An indoor electrical panelboard needs the open-fronted channel of its wall box. Separate end walls close its top and bottom. Places are in mm from the middle of the back, on the wall.

- Wall studs stand 406.4 apart.
- Interior and dead front, 10 kg, hang on four 1/4-20 studs at x ±131, y ±410.
- The trim, 511 x 968, covers the front, 146 off the wall. With its door it weighs 10 kg. It hangs on three 1/4-20 screws at x 243, y 0 and ±356, in clip nuts that need 8 from screw to edge.
- End walls: 10-32 screws through the sides, 12 from each end, 32 and 114 off the wall.
- Earth bar, on bare metal: two 10-32 screws at x -200, y 218 and 362. Their tips pass 6 behind the bar and mustn't touch the wall.
- At most 12 kg, because one person lifts it with 3 kg of fittings.
- 4,000 a year, at low cost.

The channel must carry everything, stay under 12 kg and give the earth bar bare metal. Galvanised steel does that without paint. At 4,000 a year the blank is turret punched and gets four brake bends, which needs no large die.

The sheet is 1.5 mm: 0.828 x 0.965 m x 11.78 kg/m2 = 9.4 kg. In 2 mm it would weigh 12.5 kg.

At 508 x 965 mm the box hides behind the trim with 1.5 mm to spare all round. The front lips are 19 mm wide: the trim screws sit 11 mm in from the side, and the clip nuts need 8 mm more. Both lips have the three holes.

Two pads, embossed 5 mm high, carry the earth bar. They lift it 6.5 mm off the wall, so the screw tips stop 0.5 mm short of it, and the hollow behind each pad takes a clinched nut. The four 8 mm wall holes are 406.4 mm apart across, to meet the studs, and 863.6 mm apart in height.

The part in build123d (millimetres):

```python
"""Box body. Galvanised channel: back, sides and front lips. Origin: middle of the back, outside."""

import math
from build123d import *

UNC_QUARTER = (6.35, 1.27)
CLEAR_10 = 5.4
DRAFT = 1
STRIP_SCREWS = [(243, y) for y in (-356, 0, 356)]
BOX_W, BOX_H, BOX_D, BOX_T = 508, 965, 146, 1.5
BOX_LIP = 19
LIP_HOLE = 7.5
CORNER_SCREW_IN, CORNER_SCREW_ZS = 12, (32, 114)
WALL_HOLES, WALL_HOLE_D = (406.4, 863.6), 8
STUD_X = 131
STUD_Y = 410
GROUND_AT, GROUND_PAD_D, GROUND_PAD_H = (-200, 290), 14, 5
WAY = 8
BAR_FIX = 9 * WAY
GROUND_PADS = [(GROUND_AT[0], GROUND_AT[1] + y) for y in (BAR_FIX, -BAR_FIX)]
CLINCH_HOLE_10 = 6.35


def traced(start, heading, moves):
    """Places and headings along a line of flats (a length) and bends (angle to the left, radius): a list for each move."""
    here, steps = Vector(start), []
    for move in moves:
        ahead = Vector(1, 0).rotate(Axis.Z, heading)
        if isinstance(move, tuple):
            angle, radius = move
            centre = here + ahead.rotate(Axis.Z, math.copysign(90, angle)) * radius
            steps.append([(centre + (here - centre).rotate(Axis.Z, a), heading + a) for a in (0, angle / 2, angle)])
        else:
            steps.append([(here, heading), (here + ahead * move, heading)])
        here, heading = steps[-1][-1]
    return steps


def formed(start, heading, moves, t):
    """Section of sheet t whose middle line makes these moves."""
    steps = [[[p + Vector(0, side * t / 2).rotate(Axis.Z, h) for p, h in step] for side in (1, -1)] for step in traced(start, heading, moves)]
    with BuildSketch() as section:
        with BuildLine():
            for left, right in steps:
                for points in (left, right):
                    Line(*points) if len(points) == 2 else ThreePointArc(*points)
            Line(steps[0][0][0], steps[0][1][0])
            Line(steps[-1][0][-1], steps[-1][1][-1])
        make_face()
    return section.sketch


def folded(corners, t):
    """Section of sheet t whose middle line runs through the corners, each bent at an inner radius of t."""
    radius = 1.5 * t
    legs = [Vector(b) - Vector(a) for a, b in zip(corners, corners[1:])]
    headings = [math.degrees(math.atan2(leg.Y, leg.X)) for leg in legs]
    turns = [(b - a + 180) % 360 - 180 for a, b in zip(headings, headings[1:])]
    setbacks = [0, *(radius * math.tan(math.radians(abs(a)) / 2) for a in turns), 0]
    moves = []
    for k, leg in enumerate(legs):
        moves += [leg.length - setbacks[k] - setbacks[k + 1], *((a, radius) for a in turns[k:k + 1])]
    return formed(corners[0], headings[0], moves, t)


def both_sides(half):
    """A symmetric middle line from its right half."""
    return [(-x, z) for x, z in reversed(half)] + list(half)


def discs(d, places):
    with BuildSketch() as sketch:
        with Locations(*places):
            Circle(d / 2)
    return sketch.sketch


def along_x(section, x0, x1, mode=Mode.ADD):
    extrude(Plane.YZ.offset(x0) * section, x1 - x0, dir=(1, 0, 0), mode=mode)


def along_y(section, y0, y1, mode=Mode.ADD):
    extrude(Plane.XZ.offset(-y0) * section, y1 - y0, dir=(0, 1, 0), mode=mode)


def along_z(sketch, z0, z1, mode=Mode.ADD):
    extrude(Plane.XY.offset(z0) * sketch, z1 - z0, dir=(0, 0, 1), mode=mode)


def pierce(sketch):
    along_z(sketch, -2 * BOX_D, 2 * BOX_D, Mode.SUBTRACT)


def drafted(sketch, z0, z1, mode=Mode.ADD, draft=DRAFT):
    """An embossed pad, or the hollow behind it, that has the sketch's size at z0 and narrows toward z1."""
    way = Vector(0, 0, math.copysign(1, z1 - z0))
    faces = [f if f.normal_at().dot(way) > 0 else f.mirror(Plane.XY) for f in sketch.faces()]
    extrude([Pos(0, 0, z0) * f for f in faces], abs(z1 - z0), taper=draft, mode=mode)


def four(x, y):
    return [(sx * x, sy * y) for sy in (1, -1) for sx in (-1, 1)]


def pair(x, y):
    return [(-x, y), (x, y)]


def body_line():
    side, lip = (BOX_W - BOX_T) / 2, BOX_D - BOX_T / 2
    return both_sides([(side, BOX_T / 2), (side, lip), (BOX_W / 2 - BOX_LIP, lip)])


with BuildPart() as body:
    along_y(folded(body_line(), BOX_T), -BOX_H / 2, BOX_H / 2)
    pierce(discs(WALL_HOLE_D, four(WALL_HOLES[0] / 2, WALL_HOLES[1] / 2)))
    pierce(discs(UNC_QUARTER[0], four(STUD_X, STUD_Y)))
    for z, mode in ((BOX_T, Mode.ADD), (0, Mode.SUBTRACT)):  # embossed pads for the ground bar
        drafted(discs(GROUND_PAD_D + 2 * GROUND_PAD_H, GROUND_PADS), z, z + GROUND_PAD_H, mode, 45)
    pierce(discs(CLINCH_HOLE_10, GROUND_PADS))
    along_z(discs(LIP_HOLE, [p for x, y in STRIP_SCREWS for p in pair(x, y)]), BOX_D - BOX_T, BOX_D, Mode.SUBTRACT)
    along_x(discs(CLEAR_10, [p for z in CORNER_SCREW_ZS for p in pair(BOX_H / 2 - CORNER_SCREW_IN, z)]), -BOX_W, BOX_W, Mode.SUBTRACT)

result = body.part
```
